Two of the drone's six motor mounts carry a navigation lamp underneath. This piece closes the mount's wiring pocket and holds the lamp.

Datum: the motor's axis, x outward along the arm, y across it, on the mount's flat underside. That underside runs from x = -38 to 48 and is 46 wide. Its pocket is open from x = -18.5 to 41, 43 wide. M3 threads sit at x = -33.7 and 44.5, y = ±18.5. Inboard of x = -38 a tongue 14 wide hangs 5 below the underside.

The lamp housing, 54 x 36, hangs centred on x = 16. Its 2.9 mm screws come down from inside the pocket at (15, 9) and (35, -9). A round bush of 8 mm, for the lead, stands 2 mm up from it at (26, 0).

The lamp weighs under 60 g; allow three times that on landing. Outdoor use, 120 a year.

Three times 60 g is under 2 N. Between the mount's screws, 78 mm apart, that bends a 46 mm wide, 1 mm sheet to about 5 MPa, so 1 mm of 5052 is plenty. It is laser-cut, tumbled and anodised black.

The plate is 85.7 x 46 mm. It follows the underside but starts at x = -37.7, which leaves 0.3 mm to the tongue, so the cover can lie flat. Its corners have a 2 mm radius.

Four 3.4 mm holes fit the mount's M3 threads. Two more of the same size pass the lamp's 2.9 mm screws, whose heads stay inside the pocket, out of the weather. The lamp is therefore screwed to the cover first, and both go up together.

The lead's hole is 8.6 mm, 0.3 mm clear all round the bush. The bush passes through the sheet and stands above it, so the lead never touches a cut metal edge.

The part in CadQuery (millimetres):

```python
"""Lamp cover. z = 0 is its lower face; its upper face, at z = 1, lies on the mount's underside."""

import cadquery as cq

CLEAR = {3: 3.4, 4: 4.5, 5: 5.5, 6: 6.6}

MOUNT_X = (-38, 48)
MOUNT_W = 46
MOUNT_COVER = [(x, s * 18.5) for x in (-33.7, 44.5) for s in (-1, 1)]
COVER_T = 1
LAMP_X = 16
LAMP_BUSH = 8
LAMP_SCREWS = [(-1, 9, 0), (19, -9, 0)]
LAMP_LEAD = (10, 0, 0)


def pierce(body, points, d):
    """Round holes through the plate."""
    return body.cut(cq.Workplane("XY").pushPoints(points).circle(d / 2).extrude(COVER_T))


def pad(x0, x1, y0, y1, r, thickness):
    return (
        cq.Workplane("XY")
        .center((x0 + x1) / 2, (y0 + y1) / 2)
        .rect(x1 - x0, y1 - y0)
        .extrude(thickness)
        .edges("|Z")
        .fillet(r)
    )


lamp = True

cover = pad(MOUNT_X[0] + 0.3, MOUNT_X[1], -MOUNT_W / 2, MOUNT_W / 2, 2, COVER_T)
cover = pierce(cover, MOUNT_COVER, CLEAR[3])
if lamp:
    cover = pierce(cover, [(x + LAMP_X, y) for x, y, _ in LAMP_SCREWS], CLEAR[3])
    cover = pierce(cover, [(LAMP_LEAD[0] + LAMP_X, 0)], LAMP_BUSH + 0.6)

result = cover
```
